Insulation for the underside of a power supply's earthed steel cover, above the tall mains parts.

All sizes in mm; x right of centre, y back from the module's front.

- Cover underside: flat, 4.6 above the tallest part.
- To be covered: the mains parts from x -13 to 35, y 36 to 102, and a strip over the main transformer, x -8 to 16, back to y 130.
- To be left bare: a recess in the cover that ends at x -16 (y 45 to 106); a heat sink that touches the cover from x 21 and y 105; air slots from x -12 leftwards at y 122 to 132; a small hole at (20, 117.5), 2.2 across.
- Bulkhead ears stand inside the right edge, from x 36.
- Flame-retardant, and must stay up in warm air.
- 20,000 a year.

The cover is flat here, so a flat sticker is enough: self-adhesive polycarbonate film, V0, 0.25 mm thick. It takes little of the 4.6 mm above the parts. A steel-rule die cuts it in one stroke.

Its outline is a wide panel with a narrower tail. The panel covers x -14 to 35 and y 35 to 103. On the right it ends level with the last of the mains parts, without overlap. The air there is 4.6 mm up to the cover but only 2.3 mm across to the cover's side flange, whose inner face is at x 37.3: just over the 2 mm or so that mains needs to earthed metal. The rounded corners leave a sliver of up to 0.3 mm bare at the two right corners of the area to be covered; to close it, the panel must run to x 35.5. It stays 2 mm off the recess and ends 2 mm in front of the heat sink, which must touch bare metal. The tail, x -9 to 17, runs on to y 131 over the transformer. It passes between the air slots and the small hole without covering either.

All corners have a 2 mm radius, also the inner ones, so that the film doesn't start to tear or peel there.

The part in CadQuery (millimetres):

```python
"""Upper liner. Stuck under the cover, over the mains half."""

import cadquery as cq

TONGUE_Y = (112, 131)
FILM = 0.25
BOARD_Y = (35, 209.5)
SWITCH_ENDS = (105, 134.5)


def span(u, v):
    """A rectangle of film, between two u and two v."""
    return (
        cq.Workplane("XY")
        .moveTo(u[0], v[0])
        .rect(u[1] - u[0], v[1] - v[0], centered=False)
        .extrude(FILM)
    )


liner = (
    span((-14, 35), (BOARD_Y[0], SWITCH_ENDS[0] - 2))
    .union(span((-9, 17), (BOARD_Y[0], TONGUE_Y[1])))
    .edges("|Z")
    .fillet(2)
)

result = liner
```
